A swivelling screw drive hangs between this post and a small bracket that the post also carries. Datum: middle of the foot's left edge, on the base; x right, y back, z up.

- Base: M5 from below at x 7.5, y −32/0/32; 4 mm dowels at y ±16
- Swivel bush, 18 mm outside, flange 24 mm, in the left face at y 0, z 192
- Bracket on the left face: M5 at y −14, z 75/115/145; dowel at y −5, z 145
- Gusset on the right face, x 15: M5 at y 0, z 47
- Cable clip on the left face: M4 at y 16.5, z 57
- The motor crosses the post's plane 32 to 60 behind the swivel and 22 to 79 below it, and dips 2° to 15° at the back
- Thrust: 400 N along y at the swivel's height, 33 mm left of the left face; 800 N at starting
- Ten a year, for a dry room

The thrust acts along y, so a plate standing in that direction is the stiff choice. I mill it from 15 mm 6061-T6, 97 mm wide at the foot and tapering to 50 mm at the top, 210 mm up.

The motor must pass through the plate's plane. A round scoop of 51 mm radius, open at the back edge, clears it by about 9 mm or more through the whole swivel. A closed window would need a strip of plate behind the motor, and so a much wider plate.

The scoop leaves a neck 34 mm wide at z 128. There the starting thrust gives 800 N x 64 mm = 51 N m, over 15 x 34² / 6 = 2,890 mm³, or 18 MPa. The thrust also twists the neck, for it runs 40.5 mm left of the plate's middle: at most 800 N x 40.5 mm = 32 N m, over 0.25 x 34 x 15² = 1,910 mm³, or 17 MPa of shear. Together that is under 35 MPa, which is low for this alloy.

The bush presses into a plain through bore with a small lead-in. The bracket's screws come from the right, with sunk heads; its dowel presses into the left face. The top corners are rounded to 20 mm.

The part in CadQuery (millimetres):

```python
"""Post, built on the brief's datum. Places such as DRIVE_Z are the whole machine's: there the datum lies at POST_AT, (-122, 103, 15)."""

import math
import cadquery as cq

PLATE = 15  # stock of the post and of the base under it
LEAD_IN = 0.4  # at the mouth of every seat
SINK = 5.5  # counterbore of an M5 head
CORE = {2: 1.6, 2.5: 2.05, 3: 2.5, 4: 3.3, 5: 4.2}  # tap drills
CLEAR = {2: 2.4, 3: 3.4, 4: 4.5, 5: 5.5, 6: 6.6}
CBORE = {2: 4.5, 3: 6, 4: 8, 5: 10, 6: 10.5}
RUN_OUT = {2: 1, 2.5: 1, 3: 1, 4: 1.5, 5: 1.5}  # thread beyond a screw's tip
CHIP_ROOM = {2: 1, 2.5: 1.5, 3: 1.5, 4: 2, 5: 2}  # drilled beyond the thread
DRILL_POINT = 140
DOWEL_D = 4
DOWEL_HOLE = 7.5
TIGHT = 0.02  # seats of bearings and pressed dowels lie so much under size
FOOT_SCREW_Y = (-32, 0, 32)
FOOT_DOWEL_Y = (-16, 16)
DRIVE_Y, DRIVE_Z = 103, 207
POST_FOOT_W, POST_TOP_W, POST_TOP, POST_R = 97, 50, 225, 20
SCOOP_AT, SCOOP_R = (154, 143.5), 51  # room for the motor's can
POST_GUSSET_SCREW_Z = 62
SHELF_Z = 155
BRACKET_T = 10
BRACE_Y = 89
BRACE_SCREW_Z = (90, 130)
SHELF_DOWEL_Y = 98
BUSH_D = 18
P_CLIP_LEG = 8
P_CLIP_GRIP = 2.6
POST_CLIP_AT = (130, 72)
WASHERS = {3: (3.2, 7, 0.5), 4: (4.3, 9, 0.8)}


def tan(degrees):
    return math.tan(math.radians(degrees))


def drill(mouths, d, depth, lead_in=0):
    """Blind holes that end in the drill's point; they run from the mouths along the workplane's normal."""
    r = d / 2
    profile = [(0, 0), (r + lead_in, 0)]
    if lead_in:
        profile.append((r, lead_in))
    profile += [(r, depth), (0, depth + r / tan(DRILL_POINT / 2))]
    bit = cq.Workplane("XZ").polyline(profile).close().revolve(360, (0, 0), (0, 1)).val()
    return mouths.eachpoint(lambda place: bit.moved(place), True)


def tap(mouths, d, depth):
    thread = mouths.circle(d / 2).extrude(depth)
    return thread.add(drill(mouths, CORE[d], depth + CHIP_ROOM[d]))


GRIP = PLATE - SINK
CLIP_GRIP = P_CLIP_GRIP + WASHERS[4][2]
CLIP_SCREW_Y = POST_CLIP_AT[0] - DRIVE_Y - (5 / 2 + P_CLIP_LEG)
SHELF_MID = SHELF_Z + BRACKET_T / 2

height = POST_TOP - PLATE
near = cq.Workplane("YZ")
far = cq.Workplane("YZ", origin=(PLATE, 0, 0))
foot = cq.Workplane("XY")

post = (
    cq.Workplane("YZ")
    .polyline([(-POST_FOOT_W / 2, 0), (POST_FOOT_W / 2, 0), (POST_TOP_W / 2, height), (-POST_TOP_W / 2, height)])
    .close()
    .extrude(PLATE)
    .edges("|X")
    .edges(">Z")
    .fillet(POST_R)
)
scoop = (
    cq.Workplane("YZ")
    .center(SCOOP_AT[0] - DRIVE_Y, SCOOP_AT[1] - PLATE)
    .circle(SCOOP_R)
    .extrude(PLATE)
)
post = post.cut(scoop)

# bush of the drive
post = (
    post.copyWorkplane(far)
    .pushPoints([(0, DRIVE_Z - PLATE)])
    .hole(BUSH_D)
    .faces("<X")
    .edges("%CIRCLE")
    .edges(cq.selectors.RadiusNthSelector(0))
    .chamfer(LEAD_IN)
)

# screws of the shelf and the brace, then the gusset's thread
post = (
    post.copyWorkplane(far)
    .pushPoints([(BRACE_Y - DRIVE_Y, z - PLATE) for z in (SHELF_MID, *BRACE_SCREW_Z)])
    .cboreHole(CLEAR[5], CBORE[5], SINK)
)
post = (
    post.copyWorkplane(far)
    .pushPoints([(0, POST_GUSSET_SCREW_Z - PLATE)])
    .hole(5)
)

# threads of the foot and the P-clip
foot_screws = foot.pushPoints([(PLATE / 2, y) for y in FOOT_SCREW_Y])
clip_screw = near.pushPoints([(CLIP_SCREW_Y, POST_CLIP_AT[1] - PLATE)])
for thread in (
    tap(foot_screws, 5, 20 - GRIP + RUN_OUT[5]),
    tap(clip_screw, 4, 10 - CLIP_GRIP + RUN_OUT[4]),
):
    for tool in thread.vals():
        post = post.cut(cq.Workplane(obj=tool))

# dowels slip into the foot and are pressed in at the shelf
foot_dowels = foot.pushPoints([(PLATE / 2, y) for y in FOOT_DOWEL_Y])
shelf_dowel = near.pushPoints([(SHELF_DOWEL_Y - DRIVE_Y, SHELF_MID - PLATE)])
post = post.cut(drill(foot_dowels, DOWEL_D + TIGHT, DOWEL_HOLE, LEAD_IN))
post = post.cut(drill(shelf_dowel, DOWEL_D - TIGHT, DOWEL_HOLE, LEAD_IN))

result = post
```
